The carrying handle of a pool robot can be shifted along an arched slot. A slider on the outside of a fixed plate carries the handle's pivot; this part holds it there from behind. 40,000 a year.

- The plate is 2.5 mm thick. Its slot is 10 mm wide, on an arc of 188 mm radius.
- The slider's foot fills the slot's width and ends 0.3 mm behind the plate. It has two pilot holes for 2.9 mm screws, 12.6 mm apart along the slot.
- The part moves with the slider by hand, in pool water and grit, without grease.
- Lifting the robot puts 80 N on the pivot, 15 mm outside the slot's support. At worst that pulls 66 N on one edge of this part.
- There are 20 mm free behind the plate, but ribs start 10 mm outside the slot's centre line.

All this part must do is overlap the slot and slide. It is a flat acetal plate, 24 x 16 x 3 mm, with two 3.2 mm clearance holes. Acetal slides on the plate in water without grease.

The 16 mm width laps the slot by 3 mm on each side and stays 2 mm short of the ribs behind. The 24 mm length runs along the slot and leaves material round both screws. Corners of 5 mm radius keep it from catching as it moves.

The 66 N at the tip of one lap pull the part away from the foot, so only the screws hold it, on its centre line. With that lever of 8 mm, the bending moment is 528 N mm over the section through both holes, 17.6 x 3 mm. That is 20 MPa, a third of acetal's yield stress of about 60 MPa, so it needs no ribs.

It is screwed hard against the slider's foot, and the 0.3 mm behind the plate remains as running play. The mould is a plain two-plate one.

The model, in CadQuery:

```python
"""Slider keeper. It holds the slider from behind.

Z points outward, from the part to the slider, and the plate's back lies at Z = 172.5. X runs along the slot;
X = Y = 0 is on the slot's centre line, midway between the screws.
"""

import cadquery as cq

SMALL_CLEAR = 3.2
GUIDE_BACK = 172.5
KEEPER_SCREWS = [(6.3, 0), (-6.3, 0)]

face = GUIDE_BACK - 0.3
keeper = (
    cq.Workplane("XY", origin=(0, 0, face))
    .rect(24, 16)
    .extrude(-3)
    .edges("|Z")
    .fillet(5)
    .cut(
        cq.Workplane("XY", origin=(0, 0, face))
        .pushPoints(KEEPER_SCREWS)
        .circle(SMALL_CLEAR / 2)
        .extrude(-3)
    )
)

result = keeper
```
